Close the top of a rescue robot's chassis and give its controls a place. With x forward from the chassis's middle and y left, the opening runs from x = −171 to 120 between walls at y ±48. Crossbars at x = −164, −30 and 113 have M3 threads at y ±32. The lid carries a 68 × 62 mm hatch centred on (−112, −15), with screws 29 and 26 mm off its middle, and a radio cover over x = −76 to 56, y = −46 to 16, with screws at (−68, 7), (−68, −37) and (46, −15); the radio's cable goes down at (10, −15). A cable grommet for a 22 mm hole in 2 mm sheet sits at (92, −26). Two 12 mm push buttons and an 8 mm lamp are also needed. The arm's turret passes 17 mm above, within 176 mm of (180, 0). Dust and drips fall on it; two a year.

The grommet's groove settles the sheet at 2 mm, and I take 6061, laser-cut and painted. The lid is 0.4 mm smaller than its opening each way, so it drops in between the walls.

A hand on a button must not meet the moving turret. The turret sweeps back as far as x = 180 − 176 = 4, so both buttons go to x = −113 and −140, at y = 36 beside the hatch. The lamp needs no touch and can sit inside the sweep, at x = 47.

Two millimetres is thin for M3 threads that are opened often. Hatch and radio cover therefore screw into seven clinch nuts pressed into 4.2 mm holes. The hatch opening is 46 × 42 mm, which leaves a rim of 10 mm or more for the hatch to lie on and for its nuts.

Five screws hold the lid. The sixth place, at (−30, −32), lies under the radio cover, where a screwdriver couldn't reach it.

Bare sheet wouldn't keep drips out: a gap of 0.2 mm runs along each wall, hatch and radio cover would lie metal or plastic on paint, and the grommet's 18 mm bore is open round its cables. So once the lid is screwed down, its four edges get a bead of neutral-cure silicone. The hatch ends 2 mm from the right wall, and the bead is wiped to 1.5 mm wide there to leave it free. At the front the bead is 4 mm wide and closes the 2 mm step up to the turret's deck. At the rear it fills the joint with the emergency stop's plate and, in that plate's notch, the 2 mm slot between the crossbars.

The radio cover stands 2 mm from the hatch, so it is bedded on silicone under its rim, with none along its edge. The hatch gets a 1 mm closed-cell foam gasket, stuck to its underside and punched for the screws. A slit plug of the same foam, 20 mm across and 10 mm thick with a hole for each cable, is squeezed into the grommet. Buttons and lamp are bought with sealed fronts and a sealing ring under the flange. The hatch can be opened without harm to any bead; to lift the whole lid, its bead is cut and then laid anew.

The model, in build123d:

```python
"""Deck lid."""

from build123d import *

CLEARANCE = {2.5: 2.9, 3: 3.4, 4: 4.5, 5: 5.5, 6: 6.6}
CLINCH_D = 4.2  # hole of an M3 clinch nut or standoff
WALL_Y = 48
LID_T = 2
LID_X = (-171, 120)
BAR_SCREW_Y = 32
LID_BAR_X = (-164, -30, 113)
HATCH, HATCH_AT, HATCH_OPENING = (68, 62, 2), (-112, -15), (46, 42)
AERIAL_AT = (-76, -15)
AERIAL_SCREWS = ((8, 22), (8, -22), (122, 0))
RADIO, RADIO_X = (60, 34, 5), 48
BUTTON_AT, BUTTON_D = ((-113, 36), (-140, 36)), 12  # main switch; start button, far outside the turret's sweep
LAMP_AT, LAMP_D = (47, 36), 8  # it is lit while the drives have power
GROMMET_AT, GROMMET = (92, -26), (18, 22, 26, 1.5)  # bore, groove, flange, lip


def top(points, z):
    """Mouths of holes in a face that looks up."""
    return [Location((x, y, z)) for x, y in points]


def drill(d, mouths, depth):
    with Locations(*mouths):
        Hole(d / 2, depth)


def clear(m, mouths, depth):
    drill(CLEARANCE[m], mouths, depth)


shifted = lambda points, by: [(x + by[0], y + by[1]) for x, y in points]
LID_SCREWS = [(x, s * BAR_SCREW_Y) for x in LID_BAR_X for s in (1, -1) if (x, s) != (LID_BAR_X[1], -1)]
HATCH_SCREWS = [(e * (HATCH[0] / 2 - 5), s * (HATCH[1] / 2 - 5)) for e in (1, -1) for s in (1, -1)]
LID_NUTS = shifted(HATCH_SCREWS, HATCH_AT) + shifted(AERIAL_SCREWS, AERIAL_AT)

with BuildPart() as lid:
    with BuildSketch():
        with Locations((sum(LID_X) / 2, 0)):
            Rectangle(LID_X[1] - LID_X[0] - 0.4, 2 * WALL_Y - 0.4)  # all four edges are sealed with silicone
        with Locations(HATCH_AT):
            RectangleRounded(*HATCH_OPENING, 4, mode=Mode.SUBTRACT)
    extrude(amount=LID_T)
    clear(3, top(LID_SCREWS, LID_T), LID_T)
    drill(CLINCH_D, top(LID_NUTS, LID_T), LID_T)
    drill(BUTTON_D + 0.2, top(BUTTON_AT, LID_T), LID_T)
    drill(LAMP_D + 0.2, top([LAMP_AT], LID_T), LID_T)
    drill(GROMMET[1], top([GROMMET_AT], LID_T), LID_T)
    drill(8, top([(AERIAL_AT[0] + RADIO_X + RADIO[0] / 2 + 8, AERIAL_AT[1])], LID_T), LID_T)  # the radio's cable

result = lid.part
```
